One crossbeam per robot, 200 a year, to carry two air grippers under a central post. Datum: the post's axis, with y along the beam. The post's foot is 58 mm across and has four M5 clearance holes on a 47 mm circle, at 45° to y; its screws come from above. Each gripper hangs from a plate 64 mm wide and 70 mm long centred at y = ±76. Each plate has four M5 clearance holes, 32 mm apart across the beam and 54 mm along it, and its screws come from below.

The tool disc sits 70 mm above. Its six M8 screws, on a 100 mm circle with two of them at y = ±50, are tightened from below once the beam is on but before the gripper plates are. Each end carries about 1.3 kg, at up to 3 g. Coolant mist is possible.

The post's screws come from above and the plates' screws from below, so tapping the beam right through serves both without nuts. I mill it from 6061-T6 flat bar, 50 by 16 mm and 256 mm long, and anodise it.

The load hardly counts: 1.3 kg at 3 g on 76 mm is 3 N m. The 16 mm thickness gives M5 threads all the depth they can use in aluminium, and keeps the grippers from nodding.

Width is settled by the disc's screws. At 50 mm the beam leaves four of the six M8 heads free at its sides. The other two lie straight above it, so I drill 15 mm holes at y = ±50, through which a key reaches them. Between such a hole and the nearest plate threads, 16 mm to either side, about 6 mm of metal is left.

CAD program (FreeCAD, mm):

```python
"""Gripper beam."""

import math
import FreeCAD as App
import Part
from FreeCAD import Vector

TOOL_PCD = 100
STEM_FOOT_RING = (47, 4, 5)
BEAM, GRIPPER_SPACING = (50, 256, 16), 152
GRIPPER_PLATE_SCREWS = (32, 54)


def polar(radius, angle):
    return radius * math.cos(math.radians(angle)), radius * math.sin(math.radians(angle))


def corners(length, width):
    return [(x * length / 2, y * width / 2) for x, y in ((1, 1), (-1, 1), (-1, -1), (1, -1))]


def ring(pattern):
    """The places of a screw ring, which begins half a step from the x axis."""
    pcd, count = pattern[:2]
    return [polar(pcd / 2, 180 / count + 360 * k / count) for k in range(count)]


PLATE_SCREWS = [(x, y + side * GRIPPER_SPACING / 2) for side in (-1, 1) for x, y in corners(*GRIPPER_PLATE_SCREWS)]
BEAM_HOLES = (
    [(x, y, 5) for x, y in ring(STEM_FOOT_RING) + PLATE_SCREWS]
    + [(0, y, 15) for y in (-TOOL_PCD / 2, TOOL_PCD / 2)]  # a key reaches two of the tool disc's screws here
)
length, width, thickness = BEAM

piece = Part.makeBox(length, width, thickness, Vector(-length / 2, -width / 2, 0))
upright = [e for e in piece.Edges if e.BoundBox.ZLength > thickness / 2]
piece = piece.makeFillet(2, upright)

holes = [Part.makeCylinder(d / 2, thickness + 1, Vector(x, y, -0.5)) for x, y, d in BEAM_HOLES]
result = piece.cut(holes)
Part.show(result)
```
